This is the moving platform of a linear slide, 1,000 a year. It rests on four guide blocks, 44 mm wide, centred 102 mm apart along the travel and 120 mm across; each has M5 threads 6 mm deep on a 36 x 32 mm pattern. With the centre of the block tops as datum, the blocks reach 89.75 mm each way along the travel. A nut housing, 52 mm wide, stands 12 mm above the datum between them, with M5 threads on 24 x 40 mm, centred 22 mm away from the motor; the nut's 48 mm flange is equally high, and lies between 8 mm toward the motor and 2 mm away from it. The work face may be at most 35 mm up and needs two rows of five M6 holes, 30 mm pitch, rows 120 mm apart. It carries 100 kg and 3,500 N of thrust, and must meet the end stops before the blocks do: at the motor end a bearing block, 74 mm wide and 11 mm above the datum, and at the other a 150 mm wide end plate.

The housing stands higher than the guide blocks, so a 12 mm deep channel runs along the underside. The plate is 26 mm thick, which leaves 14 mm over the channel and room for M6 holes drilled 18 mm deep. With 1,000 N in the middle of the 120 mm span, the thin part sees only about 5 MPa before holes are deducted.

The channel is 56 mm wide, so the housing can shift until it lies true to the screw; its roof levels the housing. A 1 mm relief keeps the nut's flange off the roof.

Two blocks bear against a 2 mm shoulder. The other two have 0.4 mm of play, so the table does not force the rails apart. At 181 mm long, the table reaches 0.75 mm past the blocks and takes the stops itself.

It is milled from 6061-T6 and anodised, with block seats, shoulder and channel cut in one set-up.

The part in CadQuery (millimetres):

```python
"""Table. The origin is in the middle of the plane that lies on the guide blocks."""

import cadquery as cq

PITCH = {2.5: 0.45, 3: 0.5, 4: 0.7, 5: 0.8, 6: 1, 8: 1.25}
TAP_DRILL = {3: 2.5, 4: 3.3, 5: 4.2, 6: 5, 8: 6.8}
CLEARANCE = {3: 3.4, 5: 5.5, 6: 6.6, 8: 9}
COUNTERBORE = {3: 6, 5: 9.5, 6: 11, 8: 14}
EDGE = 0.5
DRILL_PAST = 3  # pitches that a tap drill goes past the thread
BASE_H = 30
CELL = 30
SEAT_DEEP = 0.5
SEAT_Z = BASE_H - SEAT_DEEP
RAIL_SPAN = 4 * CELL
GUIDE_W = 44
GUIDE_H = 30
GUIDE_HOLES = (36, 32)
GUIDE_SPAN = 102  # between the two blocks of a rail
AXIS_Z = SEAT_Z + 22
HOUSING_W = 52
HOUSING_H = 40
HOUSING_L = 40
TABLE_L, TABLE_W, TABLE_T = 181, 165, 26  # 0.75 beyond the blocks at each end, so that it takes the end stops
TABLE_X = 14
TABLE_Z = SEAT_Z + GUIDE_H
TABLE_SINK = 6
HOUSING_X, HOUSING_HOLES = 22, (24, 40)
WORK_HOLE, WORK_PITCH, WORK_HOLES = 6, 30, 5
WORK_THREAD = 15
TABLE_RIB, FLOAT = 2, 0.4  # the two blocks at +Y bear on a shoulder, the two at -Y have play
CHANNEL_W, CHANNEL_DEEP = HOUSING_W + 4, AXIS_Z + HOUSING_H / 2 - TABLE_Z  # it takes a housing that lies askew, and its roof levels it
RELIEF_L, RELIEF_W, RELIEF_DEEP = 48, 20, 1  # clears the flat of the nut's flange
GUIDE_SCREW = (5, 25)
NUT_X = TABLE_X + HOUSING_X - HOUSING_L / 2
RELIEF_X = NUT_X - TABLE_X + EDGE - RELIEF_W / 2
DATUM_Y = (RAIL_SPAN - GUIDE_W) / 2


def grid(step_x, step_y, count_x=2, count_y=2, centre=(0, 0)):
    return [(centre[0] + step_x * (i - (count_x - 1) / 2), centre[1] + step_y * (j - (count_y - 1) / 2)) for j in range(count_y) for i in range(count_x)]


GUIDE_SPOTS = grid(GUIDE_SPAN, RAIL_SPAN)
GUIDE_SCREW_SPOTS = [spot for centre in GUIDE_SPOTS for spot in grid(*GUIDE_HOLES, centre=centre)]
HOUSING_SCREW_SPOTS = grid(*HOUSING_HOLES, centre=(HOUSING_X, 0))
WORK_SPOTS = grid(WORK_PITCH, RAIL_SPAN, WORK_HOLES)


def drill_depth(size, thread):
    return thread + DRILL_PAST * PITCH[size]


size = GUIDE_SCREW[0]
table = (
    cq.Workplane("XY")
    .box(TABLE_L, TABLE_W, TABLE_T, centered=(True, True, False))
    .edges("|Z")
    .chamfer(EDGE)
    .faces(">Z")
    .edges()
    .chamfer(EDGE)
)

# rib between the two block seats
rib = cq.Workplane("XY", origin=(0, FLOAT / 2, -TABLE_RIB)).box(
    TABLE_L, 2 * DATUM_Y - FLOAT, TABLE_RIB, centered=(True, True, False)
)
# channel for the screw and the nut housing
channel = cq.Workplane("XY", origin=(0, 0, -TABLE_RIB)).box(
    TABLE_L, CHANNEL_W, CHANNEL_DEEP + TABLE_RIB, centered=(True, True, False)
)
# relief over the nut's flange
relief = (
    cq.Workplane("XY", origin=(RELIEF_X, 0, CHANNEL_DEEP))
    .slot2D(RELIEF_L, RELIEF_W, 90)
    .extrude(RELIEF_DEEP)
)
table = table.union(rib).cut(channel).cut(relief)

result = (
    table.faces(">Z")
    .workplane(origin=(0, 0, TABLE_T))
    .pushPoints(GUIDE_SCREW_SPOTS + HOUSING_SCREW_SPOTS)
    .cboreHole(CLEARANCE[size], COUNTERBORE[size], TABLE_SINK)
    .pushPoints(WORK_SPOTS)
    .hole(WORK_HOLE, WORK_THREAD)
    .pushPoints(WORK_SPOTS)
    .hole(TAP_DRILL[WORK_HOLE], drill_depth(WORK_HOLE, WORK_THREAD))
)
```
